- Closes one end of a carriage's two ball circuits and turns the 5 mm balls back, at 0.5 m/s, in grease.
- Datum (mm): the carriage's end face, its centre, ball height; x points outward.
- Loaded rows y ±24.5; 5.4 return bores y ±14.5. Half-round inner guides, radius 2.3, 8 high, stand at y ±19.5, with a gate mark on an end.
- Base raceways: faces y ±25, grooved for the balls, which must be lifted out.
- Carriage: 2.5 holes at y ±9, 4 deep; M2.5 threads at y ±4.5, z ±3.
- A flat plate outside squeezes two 1.5 thick rubber wipers by 0.2; their 2 mm holes lie at y ±19.5, z ±2.5.
- A 0.8 retaining wire crosses at x 9, from y ±22.5 outward.
- Room: z −7 to 5.8.
- Two per axis, 1,200 a year.

Each circuit needs a smooth half turn from the loaded row into the return bore, 10 mm further in. At 1,200 a year a mould pays for these curved channels, and acetal slides well against steel balls.

- **Channel.** 5.4 mm high on a 5 mm turning radius, with 1.8 mm of wall at its far side. The guide's seat has pockets that clear its gate mark.
- **Scoop.** A 4.3 mm nose reaches about 1.7 mm past the base raceway's face, into the groove, and lifts the balls out.
- **Posts.** Two posts, 10.8 mm long, take the screws. They stand 1.3 mm above the humps round the channels, as do four 2 mm pegs. The plate stops on them, so a 1.5 mm wiper is squeezed by 0.2 mm however hard the screws are turned.
- **Location.** Two pins, 0.06 mm oversize, press into the carriage and line the channels up with the bores.
- **Draft.** The outer flanks lean 3.6°, because the mould's halves shut against each other there.

The model, in FreeCAD:

```python
"""Return cap. Built on the carriage's end face, at the height of the balls. Each half has a pin, a post for two screws, and the hump round a channel."""

import FreeCAD as App
import Part
from FreeCAD import Vector
from math import radians, tan

PLASTIC_PRESS = 0.06
LEAD_IN = 0.5  # how far inside the cap its pins start, so that they fuse with it
GATE_ROOM = 0.6  # the depth of a pocket that clears a gate's vestige
WIDTH = 75
BALL_Y = 24.5
TURN_R, RETURN_D, CHANNEL_R = 5, 5.4, 2.6
TURN_Y = BALL_Y - TURN_R
RETURN_CAP_L, RETURN_CAP_H, RETURN_CAP_Y, RETURN_CAP_R, RETURN_WEB_T = 9.5, 11, (10, 24.3), 6, 3
SCOOP_D, SCOOP_L, GUIDE_R, GUIDE_L = 4.3, 6, 2.3, 8
GUIDE_SEAT_R, GUIDE_SEAT_L = GUIDE_R + 0.03, GUIDE_L + 0.1
GUIDE_POCKET_R = 1.5  # in both ends of the seat, for the guide's gate
HUMP_LEAN = 0.6  # 3.6 degrees: the mould's halves shut on each other in the window of a return cap's flank
POST_Y, POST_W, POST_HOLE_D, POST_LEAN = 4.5, 5.6, 2.9, 0.2
CAP_PIN_Y = 9
CAP_PIN_D = 2.5
CAP_PIN_L = 3
RETURN_SCREWS = [(POST_Y, -3), (POST_Y, 3)]
WIPER_T = 1.5
WIPER_SQUEEZE = 0.2
PEG_D, PEG_L, PEGS = 2, WIPER_T - WIPER_SQUEEZE, [(TURN_Y, -2.5), (TURN_Y, 2.5)]
POST_L = RETURN_CAP_L + PEG_L
RETAINER_Y = BALL_Y + 3
RETAINER_TIP_Y = 22.5
RETAINER_SLOT = 0.9
DRAFT = 0.5
ROOT_R = 0.7
X = Vector(1, 0, 0)
Y = Vector(0, 1, 0)
Z = Vector(0, 0, 1)


def about(half, middle=0):
    return middle - half, middle + half


def bosses(tips, way, d, height):
    """Drafted bosses, from their tips that way to the wall they stand on."""
    return [Part.makeCone(d / 2, d / 2 + height * tan(radians(2 * DRAFT)), height, Vector(*at), way) for at in tips]


def cored(places, way, d, depth):
    """Moulded holes, d across at the mouth, that narrow by the draft."""
    return [Part.makeCone(d / 2, d / 2 - depth * tan(radians(DRAFT)), depth, Vector(*at), way) for at in places]


def prism(points, along):
    """A closed polygon, extruded."""
    return Part.Face(Part.makePolygon([*points, points[0]])).extrude(along)


def rounded(solid, radius, corners):
    """The solid with its upright edges at the corners (x, y) rounded. Its middle is at z = 0."""
    edges = [e for e in solid.Edges
             if any(e.CenterOfMass.distanceToPoint(Vector(x, y, 0)) < 0.01 for x, y in corners)]
    return solid.makeFillet(radius, edges)


def centred_cylinder(radius, length):
    return Part.makeCylinder(radius, length, Vector(0, 0, -length / 2))


def return_channel():
    """The half turn of the balls round the guide, and the guide's seat."""
    turn = centred_cylinder(TURN_R + RETURN_D / 2, RETURN_D)
    turn = turn.makeFillet(CHANNEL_R, [e for e in turn.Edges if type(e.Curve) is Part.Circle])
    channel = turn.multiFuse([centred_cylinder(GUIDE_SEAT_R, GUIDE_SEAT_L),
                              centred_cylinder(GUIDE_POCKET_R, GUIDE_L + 2 * GATE_ROOM)])
    return channel.rotated(Vector(0, 0, 0), Z, 180).translated(Y * TURN_Y)


def make_dowel(d, length, at, way):
    dowel = Part.makeCylinder(d / 2, length, at, way)
    return dowel.makeChamfer(d / 10, [e for e in dowel.Edges if type(e.Curve) is Part.Circle])


(toe, heel), (hump, edge), lean = about(POST_W / 2, POST_Y), RETURN_CAP_Y, POST_LEAN
corners = [(0, 0), (RETURN_WEB_T, 0), (RETURN_WEB_T, toe), (POST_L, toe + lean), (POST_L, heel - lean),
           (RETURN_WEB_T, heel), (RETURN_WEB_T, hump),
           (RETURN_CAP_L, hump + HUMP_LEAN), (RETURN_CAP_L, edge - HUMP_LEAN), (0, edge)]
cap = prism([Vector(x, y, -RETURN_CAP_H) for x, y in corners], Z * (2 * RETURN_CAP_H))
cap = rounded(cap, ROOT_R, [(RETURN_WEB_T, toe), (RETURN_WEB_T, heel), (RETURN_WEB_T, hump)])
cap = rounded(cap, RETURN_CAP_R, [(RETURN_CAP_L, hump + HUMP_LEAN)])

# the top and bottom, drafted from the end face
root = RETURN_CAP_H / 2
tip = root - POST_L * tan(radians(2 * DRAFT))
drafted = prism([Vector(x, -WIDTH / 2, z) for x, z in [(0, -root), (POST_L, -tip), (POST_L, tip), (0, root)]], Y * WIDTH)
cap = cap.common(drafted)

cap = cap.multiFuse([
    *bosses([(RETURN_CAP_L, BALL_Y, 0)], -X, SCOOP_D, SCOOP_L),  # the scoop reaches into the base raceway's groove
    *bosses([(POST_L, *at) for at in PEGS], -X, PEG_D, PEG_L),
]).removeSplitter()
cap = cap.cut(return_channel())
for hole in cored([(POST_L, *at) for at in RETURN_SCREWS], -X, POST_HOLE_D, POST_L):
    cap = cap.cut(hole)
slot_y = RETAINER_TIP_Y - RETAINER_SLOT / 2
cap = cap.cut(Part.makeBox(RETAINER_SLOT, RETAINER_Y - slot_y, RETAINER_SLOT,
                           Vector(RETURN_CAP_L - RETAINER_SLOT, slot_y, -RETAINER_SLOT / 2)))
cap = cap.fuse(make_dowel(CAP_PIN_D + PLASTIC_PRESS, CAP_PIN_L + LEAD_IN, Vector(LEAD_IN, CAP_PIN_Y, 0), -X))
cap = cap.removeSplitter()

result = cap.fuse(cap.mirror(Vector(0, 0, 0), Y)).removeSplitter()
Part.show(result)
```
